- A finger pushes this part up to raise a tag clip on hand pliers; a spring returns it. 20,000 are wanted each year.
- Datum: the jaw's upper face, on which the clip rests. All depths are below it, in mm.
- Guide: a 5.7 hole from 0 to 18.3, where an 8 mm cup opens downwards.
- Spring: 7.6 outside, 6.4 inside, seated at 18.3 and needing 7.5 of length at rest.
- Travel: 3.2 upwards, ending at a firm stop. The spring must not be the stop.
- The clip is 0.8 thick and held on top by an M4 × 6 screw. That screw is driven from above, and this part must be kept from turning meanwhile.
- Finger force is about 8 N. The clip's load acts 37 to one side.
- Surroundings: rain, mud, disinfectant.

This is a small stepped pin needed in thousands, so I cold head it in stainless 304, then drill and tap it.

The stem is 5.6 mm in the 5.7 mm hole. Over 18.3 mm of guide, that play tips the clip's far end by only about 0.2 mm. The stem also leaves a 0.8 mm wall round the M4 thread. The thread is 7 mm deep for the 5.2 mm of screw that reaches it, and the drill goes on to 9.5 mm to give the tap room.

The spring stands on an 8.8 mm flange at 25.8 mm. Inside it a 6.2 mm collar, too big for the guide, rises 4.3 mm from the flange. It meets the jaw after exactly 3.2 mm, while the spring still has 4.3 mm of length.

Below the flange is a 6 mm rounded button for the finger. A slot in it, 1.2 mm wide, takes a screwdriver that holds the plunger while the clip screw is tightened.

CAD program (OpenSCAD, mm):

```openscad
// Clip plunger.

$fn = 96;
eps = 0.01;

M4 = 4;
GUIDE_D = 5.7;
LIFT = 3.2;                     // passes a tag 2.5 thick
PLUNGER_D = GUIDE_D - 0.1;
COLLAR_D = 6.2;
FLANGE_D = 8.8;
FLANGE_T = 0.8;
BUTTON_D = 6;
BUTTON_H = 1.6;
DRIVE_W = 1.2;                  // a screwdriver holds the button while the screw is tightened
DRIVE_H = 1.3;
CUP_Y = -18.3;
FLANGE_Y = -25.8;
TAP_DRILL = 3.3;
TAP_DEPTH = 7;
DRILL_DEPTH = 9.5;

BUTTON_R = BUTTON_H - 0.3;      // fillet of the button
FLANGE_R = 0.25;                // fillet of the flange
FLANGE_END = FLANGE_Y - FLANGE_T;
BUTTON_END = FLANGE_END - BUTTON_H;

// Quarter circle about c, counterclockwise from angle a.
function quarter(c, r, a) =
    let (n = $fn / 4)
    [for (i = [0 : n]) c + r * [cos(a + 90 * i / n), sin(a + 90 * i / n)]];

// The clip lies on z = 0; the collar meets the jaw at full lift.
module plunger_blank() {
    rotate_extrude()
        polygon(concat(
            [[0, BUTTON_END]],
            quarter([BUTTON_D / 2 - BUTTON_R, BUTTON_END + BUTTON_R], BUTTON_R, -90),
            [[BUTTON_D / 2, FLANGE_END]],
            quarter([FLANGE_D / 2 - FLANGE_R, FLANGE_END + FLANGE_R], FLANGE_R, -90),
            quarter([FLANGE_D / 2 - FLANGE_R, FLANGE_Y - FLANGE_R], FLANGE_R, 0),
            [
                [COLLAR_D / 2, FLANGE_Y],
                [COLLAR_D / 2, CUP_Y - LIFT],
                [PLUNGER_D / 2, CUP_Y - LIFT],
                [PLUNGER_D / 2, 0],
                [0, 0]
            ]
        ));
}

module drive() {
    translate([-(BUTTON_D + 1) / 2, -DRIVE_W / 2, BUTTON_END - eps])
        cube([BUTTON_D + 1, DRIVE_W, DRIVE_H + eps]);
}

module plunger() {
    difference() {
        plunger_blank();
        translate([0, 0, -TAP_DEPTH])
            cylinder(d = M4, h = TAP_DEPTH + eps);
        translate([0, 0, -DRILL_DEPTH])
            cylinder(d = TAP_DRILL, h = DRILL_DEPTH + eps);
        drive();
    }
}

plunger();
```
